The upper body of a delivery robot is covered by two halves that meet at its middle. This is the rear half; 800 a year. The front half has the same outline and fixings, but no opening.

From the floor below the robot's middle:
- Outline 500 mm wide, ending 370 mm back, crowned by 20 mm; heights 202 to 390 mm.
- Steel rails with tops at 374 mm and M4 threads 195 mm to each side, 55 and 240 mm back.
- A deck with its top at 390 mm drops in from above, 12.8 mm inside the outline.
- A light bar, 340 mm long, lies across the joint at each lower edge. Its face is 17.6 mm high, and a lip behind the walls reaches 6 mm higher.
- A steel panel, 400 mm wide, stands 352 mm back. Its controls reach 179 mm to each side and 330 mm high, its battery hatch 118 mm to each side and 340.5 mm high, and all must stay accessible.

With the same outline and fixings at both ends, one injection mould can supply 1600 halves a year. Only the opening differs, so it is milled afterwards: 384 mm wide and up to 344 mm high. That frees every control and the hatch, and still overlaps the panel by 8 mm at each side. The strip left above ties the two corners together.

PC-ABS with a 3.2 mm wall and 0.6 degrees of draft suits a deep, knock-prone cover. A rebate 12 mm inside the outline leaves a rim, about 10 mm wide at the top after the draft, which frames the deck's edge.

Four tabs reach in to the rails. Gussets under and over each tab carry knocks from the side wall to the rails, and the screws lie hidden below the deck. Notches in the lower side edges fit round the light bars with about half a millimetre at each end.

CAD program (CadQuery, mm):

```python
"""Rear shell. The front shell's moulding with a milled opening for the rear panel"""

import math
import cadquery as cq

WIDTH, LENGTH, CROWN, CORNER_R = 500, 740, 20, 38
WALL, SHELL_WALL, DRAFT = 3, 3.2, 0.6
SHELL_Z0 = 202
DECK_Z = 390
SEAM = 0.6
RIM_W, RIM_R = 12, 4.5
SHELL_TAB_Y, SHELL_TAB_W = (55, 240), 40
LAMP_L = 340
LAMP_H = 18
OPENING_W, OPENING_TOP, OPENING_R = 384, 344, 12  # for the rear panel
DECK_T = 6
MAT_T = 2
PLATE_T = 8
POST_X = 195
PANEL_Y = 352
CLEAR = {3: 3.4, 4: 4.5, 5: 5.5, 6: 6.6, 8: 9}  # ISO 273 medium
SIDES = (1, -1)
CROWN_R = (WIDTH**2 / 4 + CROWN**2) / (2 * CROWN)
SLOPE = math.tan(math.radians(DRAFT))
PLATE_TOP = DECK_Z - MAT_T
BAR_TOP = PLATE_TOP - DECK_T
RAIL_TOP = BAR_TOP - PLATE_T


def both(x, ys):
    """Places at x on the left and on the right."""
    return [(s * x, y) for s in SIDES for y in ys]


def plan(inset=0, z=0):
    """The base's outline: straight sides, crowned ends, round corners."""
    x = WIDTH / 2 - inset
    end = LENGTH / 2 - inset
    y = math.sqrt((CROWN_R - inset) ** 2 - x**2) - (CROWN_R - LENGTH / 2)
    outline = (
        cq.Workplane(origin=(0, 0, z))
        .moveTo(-x, -y)
        .threePointArc((0, -end), (x, -y))
        .lineTo(x, y)
        .threePointArc((0, end), (-x, y))
        .close()
        .val()
    )
    return outline.fillet2D(max(CORNER_R - inset, 8), outline.Vertices())


def pad(w, h, at=(0, 0, 0)):
    """A rectangle, as a section for lofts."""
    return cq.Workplane(origin=at).rect(w, h).val()


def loft(*sections):
    """A solid with straight flanks between the sections."""
    return cq.Workplane(obj=cq.Solid.makeLoft(list(sections), True))


def shell_form(inset):
    """The upper shell as a solid, inset from its outside, with the rebate for the deck."""
    z0, z1, ledge = SHELL_Z0 - inset, DECK_Z - inset, RAIL_TOP + SHELL_WALL - inset
    form = loft(*[plan(inset + SLOPE * (z - SHELL_Z0), z) for z in (z0, z1)])
    form = form.edges(">Z").fillet(RIM_R - inset)
    return form.cut(loft(plan(RIM_W - inset + 0.3, ledge), plan(RIM_W - inset, DECK_Z + 1)))


def lamp_notches():
    return loft(
        pad(2 * WIDTH, LAMP_L + 1.4, at=(0, 0, SHELL_Z0)),
        pad(2 * WIDTH, LAMP_L + 0.8, at=(0, 0, SHELL_Z0 + LAMP_H)),
    )


def make_front_shell():
    tabs = both(POST_X, [-y for y in SHELL_TAB_Y])
    shell = shell_form(0).cut(shell_form(SHELL_WALL))

    # of the rebate's floor, only a ledge and four tabs stay
    tab_blocks = (
        cq.Workplane(origin=(0, 0, RAIL_TOP - 1))
        .pushPoints(both(WIDTH / 2, [-y for y in SHELL_TAB_Y]))
        .box(WIDTH - 2 * POST_X + 20, SHELL_TAB_W, WALL + 2, centered=(True, True, False))
        .edges("|Z")
        .fillet(6)
    )
    floor = cq.Workplane(obj=plan(RIM_W + 2, RAIL_TOP - 1)).toPending().extrude(WALL + 2)
    shell = shell.cut(floor.cut(tab_blocks))

    other_half = cq.Workplane(origin=(0, -SEAM / 2, 0)).box(
        2 * WIDTH, LENGTH, 2 * DECK_Z, centered=(True, False, False)
    )
    shell = shell.cut(other_half)

    for x, y in tabs:
        side = math.copysign(1, x)
        wall = side * (WIDTH / 2 - 4)
        for off in (-14, 14):  # gussets under the tabs, and above them inside the rim
            shell = shell.union(
                loft(
                    pad(2, 1.2, at=(wall - side, y + off, RAIL_TOP - 28)),
                    pad(32, 1.8, at=(wall - side * 16, y + off, RAIL_TOP + 0.5)),
                )
            )
            shell = shell.union(
                loft(
                    pad(7, 1.8, at=(wall - side * 3.5, y + off, RAIL_TOP + 0.5)),
                    pad(7, 2.1, at=(wall - side * 3.5, y + off, DECK_Z - 2.5)),
                )
            )

    holes = (
        cq.Workplane(origin=(0, 0, RAIL_TOP))
        .pushPoints(tabs)
        .circle(CLEAR[4] / 2)
        .extrude(BAR_TOP - RAIL_TOP)
    )
    return shell.cut(holes).cut(lamp_notches())


opening = (
    cq.Workplane("XZ", origin=(0, -(PANEL_Y - 10), 0))
    .rect(OPENING_W, 2 * OPENING_TOP)
    .extrude(100)
    .edges("|Y")
    .fillet(OPENING_R)
)

result = make_front_shell().cut(opening)
```
